Three servos in a model airplane each move a control surface through a short link, so we need 30,000 of these a year. Measured from the hole in the servo's arm, the hole in the surface's horn is 27 mm away. A bought nylon clevis snaps its pin into that hole. It measures 18 mm from the pin to the end of its shank, which has an M1.2 thread 8 mm deep.

The arm is 1.5 mm thick with a 1.25 mm hole, and its middle plane lies 2.7 mm to one side of the clevis's centre line. A stalled servo pushes or pulls with 11.7 N. The user must be able to trim the length by 2.5 mm each way by turning the unclipped clevis, and the link itself must not turn or drop out of the arm.

A single bent wire does the job without a second fitting at the arm. Straight spring wire of 1.2 mm turns freely in the 1.25 mm hole, but the bends do not fit a plain hole: only 0.6 mm between them is straight, in an arm 1.5 mm thick, and a bend needs a hole of 1.36 mm to pass through, 0.11 mm more than there is. So we ask the arm's designer to countersink the hole at 90 degrees, 0.5 mm deep from each face. Through the 0.5 mm left between, a bend needs only 1.22 mm, and the 0.6 mm of straight wire turns in it. A stalled servo then presses the wire on 0.5 x 1.2 mm of the arm with about 20 MPa, which nylon or acetal stands. A Z-bend, with 5.4 mm between its two legs, traps the arm and keeps the rod from turning while the clevis is screwed along it. The bends have a 2.4 mm radius at the wire's centre, twice its diameter.

The straight leg ends 14.5 mm from the hole's line, so the clevis normally grips 5.5 mm of thread. Trimming by 2.5 mm changes that to between 3 and 8 mm, so 8 mm of the rod is threaded.

The arm's offset bends the wire, and the weakest place is the start of the thread, where the core is 0.9 mm. There 11.7 N acts 2 mm off the axis: 24 N mm on 0.07 mm³, or about 360 MPa with the direct pull. Hard spring steel takes that; it is why soft wire is ruled out.

The part in build123d (millimetres):

```python
"""Pushrod. Its origin is in line with the servo arm's hole. The Z-bend in the arm keeps it from turning; the clevis, unclipped, turns 2.5 mm each way on the M1.2 thread, for 10 degrees of trim."""

from build123d import *

LINK = 27
WIRE_D = 1.2
WIRE_BEND = 2.4
JOG = 5.4  # leaves 0.6 straight for the 0.5 land in the arm's hole, countersunk from both faces
ROD_TIP = 4.2
CLEVIS_L = 18
ROD_GRIP = 5.5
ROD_L = LINK - CLEVIS_L + ROD_GRIP

with BuildPart() as p:
    with BuildLine():
        FilletPolyline((ROD_L, 0), (0, 0), (0, JOG), (-ROD_TIP, JOG), radius=WIRE_BEND)
    with BuildSketch(Plane.YZ.offset(ROD_L)):
        Circle(WIRE_D / 2)
    sweep()

result = p.part
```
